In a robot's elbow, a 0.52 kg servo motor, 95 mm long, must hang beside the forearm's roll axis and slide 3 mm up and down to tighten a short belt that pulls with about 30 N. From that axis, with y up, the housing offers a flat ledge with M4 threads at x = ±33, y = −10 and 2 mm, in a round room 90 mm across that ends at y = −22, except for a way 43 mm wide and open below. The motor's centre belongs at y = −29.75; it has a 30 mm pilot, a 40 mm square flange with four 4.5 mm holes on a 46 mm circle, and a 25.3 mm pulley in front, while a turning cable tube, 13.4 mm across, reaches 2 mm past the ledge on the axis, and its leads run on. Yearly need: 120, for use under a cover.

The ledge is above the motor and the cable tube passes between its threads, so the plate becomes a T with a notch in its top. I mill it from 5 mm 6061-T6 and anodise it, with the faces that meet the ledge and the motor masked: bare metal there earths the plate through the housing.

The crossbar is 78 mm wide and 28 high, and carries four upright slots, 4.5 mm wide, with 3 mm of travel. It stays inside the round room at both ends of the slide. The stem is 41 mm wide, 1 mm clear of the motor's way on each side.

The pilot bore is 30 mm, so the pulley passes through it. The motor's four screws are threaded into the plate, which saves nuts in a place no spanner reaches.

The notch is 18 mm wide and ends 9 mm below the axis. With the motor slid up by 1.5 mm, it still clears the tube by 0.8 mm. Between notch and pilot bore 5.75 mm of metal remain.

The model, in build123d:

```python
"""Roll motor plate."""

import math
from build123d import *

CLEARANCE = {2: 2.4, 2.5: 2.9, 3: 3.4, 4: 4.5, 5: 5.5, 6: 6.6, 8: 9, 10: 11}  # ISO 273, medium
LEAD = 0.5  # lead-in chamfer
FRAME_40 = dict(side=40, flange=5, pilot=30, circle=46, screw=4, shaft=8, reach=25, encoder=(36, 20))
BELTS = {"J1": (44, 44, 51, 9), "J2": (36, 36, 105, 9), "J3": (36, 36, 126, 6), "J4": (32, 24, 29.75, 6), "J5": (24, 24, 144, 6)}
MOTOR_PLATE_T = 5
SLIDE = 3
ROLL_PLATE, ROLL_SLOTS = (78, -18, 10), [(x, y) for x in (-33, 33) for y in (-10, 2)]  # width, from, to
FLIP = Rot(180, 0, 0)
FLOOR = Location()
UP, DOWN = (Align.CENTER, Align.CENTER, Align.MIN), (Align.CENTER, Align.CENTER, Align.MAX)


def polar(r, angle):
    return r * math.cos(math.radians(angle)), r * math.sin(math.radians(angle))


def circle(d, count, start=0, at=(0, 0)):
    """Points evenly spaced on a bolt circle."""
    return moved([polar(d / 2, start + 360 * k / count) for k in range(count)], at)


def moved(points, by):
    return [(x + by[0], y + by[1]) for x, y in points]


def middle(span):
    return (span[0] + span[1]) / 2


def size(span):
    return span[1] - span[0]


def rod(points, d, span, frame=FLOOR, mode=Mode.ADD):
    with Locations(*[frame * Pos(x, y, min(span)) for x, y in points]):
        Cylinder(d / 2, abs(size(span)), align=UP, mode=mode)


def block(x, y, z, r=0, frame=FLOOR, mode=Mode.ADD):
    """A box between three spans, its upright edges rounded by r."""
    with BuildSketch(Plane(frame * Pos(middle(x), middle(y), min(z)))) as plan:
        RectangleRounded(abs(size(x)), abs(size(y)), r) if r else Rectangle(abs(size(x)), abs(size(y)))
    extrude(plan.sketch, abs(size(z)), mode=mode)


def pocket(x, y, z, r=0, frame=FLOOR):
    block(x, y, z, r, frame, Mode.SUBTRACT)


def about(width):
    return -width / 2, width / 2


def drill(points, d, span, frame=FLOOR):
    rod(points, d, span, frame, Mode.SUBTRACT)


def flare(points, d, depth, span, frame=FLOOR):
    """A 45 degree mouth on holes that start at span[0]."""
    with Locations(*[frame * Pos(x, y, span[0]) * (FLIP if size(span) > 0 else FLOOR) for x, y in points]):
        Cone(d / 2, d / 2 + depth, depth, align=DOWN, mode=Mode.SUBTRACT)


def seat(points, d, span, frame=FLOOR, lead=LEAD):
    """A bore with a lead-in at span[0]."""
    drill(points, d, span, frame)
    flare(points, d, lead, span, frame)


def slots(points, width, travel, span, angle=0):
    with BuildSketch(Plane.XY.offset(min(span))) as plan:
        with Locations(*points):
            SlotCenterToCenter(travel, width, rotation=angle)
    extrude(plan.sketch, abs(size(span)), mode=Mode.SUBTRACT)


def motor_bolts(frame, at=(0, 0)):
    return circle(frame["circle"], 4, 45, at)


ROLL_MOTOR = (0, -BELTS["J4"][2])

through, half = (0, MOTOR_PLATE_T), FRAME_40["side"] / 2 + 0.5
with BuildPart() as plate:
    with BuildSketch() as plan:
        with Locations((0, middle(ROLL_PLATE[1:]))):
            Rectangle(ROLL_PLATE[0], size(ROLL_PLATE[1:]))
        with Locations(ROLL_MOTOR):
            Rectangle(2 * half, 2 * half)
        fillet(plan.vertices(), 4)
    extrude(amount=MOTOR_PLATE_T)
    pocket(about(18), (-9, ROLL_PLATE[2] + 10), through, 8)  # for the cable sleeve
    seat([ROLL_MOTOR], FRAME_40["pilot"], through[::-1])
    drill(motor_bolts(FRAME_40, ROLL_MOTOR), 4, through)
    slots(ROLL_SLOTS, CLEARANCE[4], SLIDE, through, 90)

result = plate.part
```
